This vessel holds a 50 ml sample for spinning, reading and storage; 10 million are needed a year. Heights run from its tip. It drops into 29.8 mm holes and conical seats 15 mm deep, 65 to 75° included, which support it at 12,000 x g (7.3 kN). A screw cap closes it; its skirt ends at 103 mm and its ceiling stops the rim at 113.8 mm. The cap's thread is right-hand, one start, 3 mm pitch, with 45° flanks and a 30 mm crest; its ridge runs from 105.5 to 110 mm inside a bore of at least 31.3 mm. A springy plug, 27.61 ± 0.08 mm across, seals at 109.6 mm with 0.1 mm or more of squeeze. The vessel bears 95 kPa, or 56 N on the thread. Levels read every 5 ml or finer, within 2%, with 50 ml visible. Autoclaving is at 121 °C, with the cap 1.5 turns loose.

The seats hold the tube up in the spin, but the water, 86 mm deep at the barrel's foot, presses there with 10.1 MPa. Alone, the wall would bear 10.1 × 12.8 / 1.05 = 123 MPa, about four times polypropylene's yield, so it swells until it leans on the hole. At the foot that takes 1.05 mm a side, a stretch of nearly 8%, close to the 10% or so at which polypropylene yields. Full tubes must therefore be spun at 12,000 x g in a 29.8 mm hole before release; if they split or stay swollen, the barrel's foot must grow to 28.3 mm, which cuts the stretch to 5.5% and leaves the cone at 72° included. 50 ml then stands at 99 mm, so the step and its pointers must drop by 2 mm, with the bore at the plug unchanged, and the spin be repeated. Out of the rotor, the wall only has to hold 95 kPa: 0.095 × 13.6 / 1.05 = 1.2 MPa. Injection-moulded medical polypropylene survives 121 °C and shows the level. A 1.05 mm wall on a barrel tapering from 29.3 to 27.7 mm puts 50 ml at 101 mm, where a small step marks it below the skirt.

The bore is 27.35 mm at the plug, 0.26 mm under its size. With ± 0.08 mm on each, 0.10 mm remains at worst. A 15° lead-in presses the plug in gradually. The core forms this face, so no split line crosses it.

The neck's ridge runs two turns, 31 mm across, and overlaps the cap's by 0.5 mm. Its ends taper off to help starting.

Seventeen raised lines, 0.1 mm proud, sit at heights worked out from the tapered bore. The gate's mark is sunk in a dimple in the tip, so it cannot touch the seat.

The model, in CadQuery:

```python
"""Tube. The tip is at z = 0, and the scale faces -y."""

from math import copysign, pi, radians, tan
import cadquery as cq

HEIGHT = 115
WALL = 1.05
CAP_WALL = 1.2
BORE_DRAFT = 0.5  # in the neck
BARREL_TOP_D = 29.3
BARREL_FOOT_D = 27.7
CONE_H = 15
TIP_D = 6.5
CONE_EDGE_R = 1
NECK_Z = 101  # the step at the neck's foot is the 50 ml line
NECK_D = 29.5
RIM_Z = HEIGHT - CAP_WALL
RIM_R = 0.2
MOUTH_LEAD, MOUTH_ANGLE = 0.5, 15  # lead-in: a side, and from the axis
DIMPLE_D, DIMPLE_DEPTH = 3.5, 0.25  # sinks the gate's mark in the tip
GATE_D, GATE_H = 1.2, 0.15
FLOOR = WALL + DIMPLE_DEPTH
THREAD_D = 31
PITCH = 3
TURNS = 2
FLANK, CREST_R, ROOT_R = 45, 0.25, 0.5
THREAD_UNDER_RIM = 1.6
THREAD_Z = RIM_Z - THREAD_UNDER_RIM - TURNS * PITCH
RUNOUT_ARC, RUNOUT_TAPER = 30, 0.9  # each end tapers to a point, so that a tilted cap finds the groove
THREAD_SUNK, THREAD_FOOT = 0.1, 0.07  # the ridge stands on a foot that is rooted in its wall
CREST_W = 2 * CREST_R * tan(radians(90 - FLANK) / 2)  # between the flanks, at the crest's height
FIRST_ML, STEP_ML, TICKS = 5, 2.5, 17
TICK_R = 0.3
MARK_H = 0.1  # engraved in the mould, the marks stand on an unbroken wall
TICK_START, LONG_ARC, SHORT_ARC = -14, 52, 40
POINTER_X = (-2.3, 5.3)
POINTER_W, POINTER_H, POINTER_Z = 3.2, 4.2, 94.5


def barrel(z):
    """Outside radius of the barrel at a height."""
    return (BARREL_FOOT_D + (BARREL_TOP_D - BARREL_FOOT_D) * (z - CONE_H) / (NECK_Z - CONE_H)) / 2


HALF_CONE = cq.Vector(BARREL_FOOT_D / 2 - TIP_D / 2, CONE_H).normalized()
LEAD_Z = RIM_Z - MOUTH_LEAD / tan(radians(MOUTH_ANGLE))
KNUCKLE_Z = CONE_H + WALL * HALF_CONE.x / (1 + HALF_CONE.y)
BORE = [(TIP_D / 2 + (FLOOR * HALF_CONE.x - WALL) / HALF_CONE.y, FLOOR), (barrel(KNUCKLE_Z) - WALL, KNUCKLE_Z),
        *[(BARREL_TOP_D / 2 - WALL + (z - NECK_Z) * tan(radians(BORE_DRAFT)), z) for z in (NECK_Z, LEAD_Z)]]


def level(ml):
    """Height above the tip at which the tube holds so many millilitres."""
    left = ml * 1000
    for (r0, z0), (r1, z1) in zip(BORE, BORE[1:]):
        slope = (r1 - r0) / (z1 - z0)
        r = (r0**3 + 3 * slope * left / pi) ** (1 / 3)
        if r <= r1:
            return z0 + (r - r0) / slope
        left -= pi * (r1**3 - r0**3) / (3 * slope)


def rounded(points, *fillets):
    """A polygon with fillets, each given as a radius and its corners."""
    sketch = cq.Sketch().face(cq.Wire.makePolygon([cq.Vector(*point) for point in points], close=True))
    for radius, corners in fillets:
        for x, y in corners:
            sketch = sketch.reset().vertices(cq.selectors.NearestToPointSelector((x, y, 0))).fillet(radius)
    return sketch.reset()


def thread(root_d, crest_d, z, turns):
    """A round helical ridge that has its full height from +x at height z on, and tapers into the wall beyond both ends."""
    way, slope = copysign(1, crest_d - root_d), tan(radians(FLANK))
    foot, root = root_d / 2 - way * THREAD_SUNK, way * THREAD_FOOT
    apex = crest_d / 2 - foot + way * CREST_W / 2 / slope
    half = abs(apex - root) * slope
    side = [(0, half + ROOT_R / 2), (root, half + ROOT_R / 2), (root, half)]
    section = rounded(
        [*side, (apex, 0), *[(x, -y) for x, y in side[::-1]]],
        (CREST_R, [(apex, 0)]),
        (ROOT_R, [(root, half), (root, -half)]),
    ).faces().val()

    def turn(angle):
        return cq.Location((0, 0, 0), (0, 0, 1), angle)

    def at(angle, size=1):
        place = turn(angle) * cq.Location((foot, 0, z + PITCH * angle / 360), (1, 0, 0), 90)
        return section.scale(size).moved(place)

    pieces = []
    for start in range(0, int(360 * turns), 180):
        helix = cq.Wire.makeHelix(PITCH, PITCH / 2, foot, cq.Vector(0, 0, z + PITCH * start / 360))
        pieces.append(cq.Solid.sweep(at(start), helix.moved(turn(start)), True, True))
    for end, arc in ((0, -RUNOUT_ARC), (360 * turns, RUNOUT_ARC)):
        pieces.append(cq.Solid.makeLoft(
            [at(end + arc * share, 1 - RUNOUT_TAPER * share).outerWire() for share in (0, 0.5, 1)]))

    ridge = cq.Workplane(obj=pieces[0])
    for piece in pieces[1:]:
        ridge = ridge.union(piece)
    return ridge


dimple = [(0, DIMPLE_DEPTH - GATE_H), (GATE_D / 2, DIMPLE_DEPTH - GATE_H), (GATE_D / 2, DIMPLE_DEPTH),
          (DIMPLE_D / 2 - 2 * DIMPLE_DEPTH, DIMPLE_DEPTH), (DIMPLE_D / 2, 0)]
wall = rounded(
    [*dimple, (TIP_D / 2, 0), (BARREL_FOOT_D / 2, CONE_H), (BARREL_TOP_D / 2, NECK_Z), (NECK_D / 2, NECK_Z),
     (NECK_D / 2, RIM_Z), (BORE[-1][0] + MOUTH_LEAD, RIM_Z), *BORE[::-1], (0, FLOOR)],
    (CONE_EDGE_R, [(TIP_D / 2, 0), (BARREL_FOOT_D / 2, CONE_H), *dimple[3:], BORE[-1]]),
    (WALL / 2, BORE[:2]),
    (RIM_R, [(NECK_D / 2, RIM_Z)]),
)
tube = cq.Workplane("XZ").placeSketch(wall).revolve(360, (0, 0, 0), (0, 1, 0))
tube = tube.union(thread(NECK_D, THREAD_D, THREAD_Z, TURNS))

# A line every 2.5 ml, long at the fives
for i in range(TICKS):
    z = level(FIRST_ML + i * STEP_ML)
    tick = (
        cq.Workplane("XZ")
        .moveTo(barrel(z) + MARK_H - TICK_R, z)
        .circle(TICK_R)
        .revolve(SHORT_ARC if i % 2 else LONG_ARC, (0, 0, 0), (0, 1, 0))
        .rotate((0, 0, 0), (0, 0, 1), TICK_START - 90)
    )
    tube = tube.union(tick)

# Two pointers to the 50 ml line, whose faces follow the barrel
pointers = cq.Workplane("XZ")
for x in POINTER_X:
    pointers = (
        pointers.moveTo(x - POINTER_W / 2, POINTER_Z)
        .lineTo(x + POINTER_W / 2, POINTER_Z)
        .lineTo(x, POINTER_Z + POINTER_H)
        .close()
    )
skin = (
    cq.Workplane("XZ")
    .polyline([(BARREL_FOOT_D / 2 - MARK_H, CONE_H), (BARREL_FOOT_D / 2 + MARK_H, CONE_H),
               (BARREL_TOP_D / 2 + MARK_H, NECK_Z), (BARREL_TOP_D / 2 - MARK_H, NECK_Z)])
    .close()
    .revolve(360, (0, 0, 0), (0, 1, 0))
)
tube = tube.union(pointers.extrude(NECK_D).intersect(skin))

result = tube
```
